A round steel mast, 38 mm in diameter, carries a rack of wire spools. It stands on a flat aluminium plate and is pulled down by one M16 screw from below. We want a ring round its foot to widen its stand.

The whole head leans 30°. The rack weighs about 36 kg, with its middle 595 mm up the mast and about 190 mm to one side. With the mast's own 7 kg, the foot sees about 130 N m. The M16 screw carries this; the ring only steadies the foot.

From the mast's axis, the nearest neighbour on the plate begins 37 mm away. The ring comes on over the mast's top, past nearly 800 mm of bright steel that it must not scratch. One a machine, 60 a year.

The ring is turned from 6061 aluminium bar: bored, chamfered and parted off. Aluminium slides down the bright steel mast without marking it.

A bore of 38.1 mm passes the 38 mm mast with little play. The outside is 58 mm. Inside its 1 mm chamfer that moves the foot's edge from 19 to 28 mm off the axis, and 8 mm remain to the nearest neighbour. The ring is 26 mm tall.

A single M8 set screw at mid-height locks it to the mast. The wall is 10 mm thick, which gives that thread eight turns. The ring helps only as far as this screw's friction holds, so it is pushed hard down on the plate before the screw is tightened.

The model, in build123d:

```python
"""Mast socket."""

import math
from build123d import *

MAST_D = 38
LEAD = 0.5  # lead-in chamfer
Y = Vector(0, 1, 0)
Z = Vector(0, 0, 1)
CUTS = Mode.SUBTRACT


def frame(origin, z_dir, x_dir=None):
    return Location(Plane(origin=Vector(origin), x_dir=x_dir, z_dir=Vector(z_dir)))


def at(base, points, way=None):
    """Places at the points of a frame, each with its z along way."""
    return [base * (frame(p, way) if way else Pos(*p)) for p in points]


WORLD = Location()


def turned(*profile, arc=360, start=0, mode=Mode.ADD):
    """A half section of (radius, z) points, revolved about z."""
    with BuildSketch(Plane.XZ.rotated((0, 0, start))) as section:
        Polygon(*profile, align=None)
    revolve(section.sketch, Axis.Z, arc, mode=mode)


def sleeve(outside, bore, length, z=0, edge=LEAD):
    r, b, top = outside / 2, bore / 2, z + length
    inner = [(b + edge, top), (b, top - edge), (b, z + edge), (b + edge, z)] if bore else [(0, top), (0, z)]
    turned((r - edge, z), (r, z + edge), (r, top - edge), (r - edge, top), *inner)


def holes(steps, points, way, lead=0, point=False):
    """Stepped holes from the points along way; steps: (diameter, depth) from the mouth inward."""
    profile, depth = [(0, 0)], 0
    for d, deep in steps:
        profile += [(d / 2 + lead, 0), (d / 2, lead), (d / 2, deep)] if lead and not depth else [(d / 2, depth), (d / 2, deep)]
        depth = deep
    profile.append((0, depth + point * steps[-1][0] / 2 / math.tan(math.radians(59))))
    tool = Solid.revolve(Face(Wire.make_polygon([(r, 0, z) for r, z in profile])), 360, Axis.Z)
    with Locations(*at(WORLD, points, way)):
        add(tool, mode=CUTS)


def drill(d, points, depth, way=-Z, lead=0):
    holes([(d, depth)], points, way, lead)


with BuildPart() as socket:
    sleeve(58, MAST_D + 0.1, 26, edge=1)
    drill(8, [(0, 29, 13)], 12, -Y)

result = socket.part
```
